We need an end stop for the elbow of a painting robot, effective in both directions. It stands on the elbow's left flank, 93 mm from the elbow axis, and swings with it until it meets the edge of the upper arm's cheek.

Measure from its seat, a milled flat 26 mm wide with an M12 × 1 thread, 12 mm deep, square to it. The cheek lies between 5.5 and 24 mm above that seat. A urethane sleeve, 26 mm outside, 16 mm long and with an 11.7 mm bore, goes between your piece and the cheek as a tight fit.

The worst case is a runaway of 31 J with the payload on. The elbow casting and its thread must survive, and a fitter must be able to change the piece with a spanner while the arm is assembled. Yearly need: 300.

The casting has to outlast the stop, so the post is the part that yields: soft S235, turned from bar.

Its 12 mm shank stretches the sleeve's 11.7 mm bore and holds it. The load acts about 8.5 mm above the collar. The shank's plastic moment is 235 × 12³/6 = 68 N m, so it starts to bend near 8 kN, and I expect about 10 kN as the steel hardens.

The seat must bear more than that. A collar 24 mm wide and 4.5 mm high spreads the tipping load, and the 10.5 mm thread relief yields at 235 × 87 = 20 kN. Over a 12 mm lever that resists 244 N m, or more than 18 kN at the load's height of 13 mm, if tipping were all. But the relief also carries the side load in shear. At 10 kN it sees 125 MPa of tension and 115 MPa of shear, together √(125² + 3 × 115²) = 235 MPa, so it just starts to yield there. At the steel's strength of 360 MPa it breaks near 15 kN, while the shank can pass on no more than 360 × 12³/6 / 8.5 = 12 kN. So the shank still gives way first and no stub is left in the casting, but the margin is only a quarter. The collar also stays 1 mm below the cheek.

The sleeve ends at 20.5 mm. Above it, a 5 mm hexagon, 10 mm across flats, takes the spanner. It is narrower than the shank, so the sleeve slides over it.

CAD program (FreeCAD, mm):

```python
"""Buffer post."""

import math

import FreeCAD as App
import Part
from FreeCAD import Vector

LEAD_IN = 0.5  # chamfer of every bore and spigot
POST, POST_COLLAR, POST_NECK, POST_HEX, POST_THREAD = (12, 21), (24, 4.5), (10.5, 2), (10, 5), (12, 1, 11)


def turned(points):
    """The solid that a profile (r, z) sweeps about z."""
    wire = Part.makePolygon([Vector(r, 0, z) for r, z in points + points[:1]])
    return Part.Face(wire).revolve(Vector(0, 0, 0), Vector(0, 0, 1), 360)


POST_TOP = POST_COLLAR[1] + POST[1]
POST_PROFILE = [
    (0, -POST_THREAD[2]),
    (POST_THREAD[0] / 2 - LEAD_IN, -POST_THREAD[2]),
    (POST_THREAD[0] / 2, -POST_THREAD[2] + LEAD_IN),
    # the thread's relief
    (POST_THREAD[0] / 2, -POST_NECK[1]),
    (POST_NECK[0] / 2, -POST_NECK[1]),
    (POST_NECK[0] / 2, 0),
    (POST_COLLAR[0] / 2 - LEAD_IN, 0),
    (POST_COLLAR[0] / 2, LEAD_IN),
    (POST_COLLAR[0] / 2, POST_COLLAR[1] - LEAD_IN),
    (POST_COLLAR[0] / 2 - LEAD_IN, POST_COLLAR[1]),
    (POST[0] / 2, POST_COLLAR[1]),
    (POST[0] / 2, POST_TOP - LEAD_IN),
    (POST[0] / 2 - LEAD_IN, POST_TOP),
    (0, POST_TOP),
]

post = turned(POST_PROFILE)

hex_base = POST_TOP - POST_HEX[1]
hex_radius = POST_HEX[0] / 2 / math.cos(math.radians(30))
corners = [
    Vector(hex_radius * math.cos(math.radians(60 * i)), hex_radius * math.sin(math.radians(60 * i)), hex_base)
    for i in range(6)
]
hexagon = Part.Face(Part.makePolygon(corners + corners[:1])).extrude(Vector(0, 0, POST_HEX[1]))
around_hex = Part.makeCylinder(POST[0], POST_HEX[1], Vector(0, 0, hex_base)).cut(hexagon)
post = post.cut(around_hex)

result = post
Part.show(result)
```
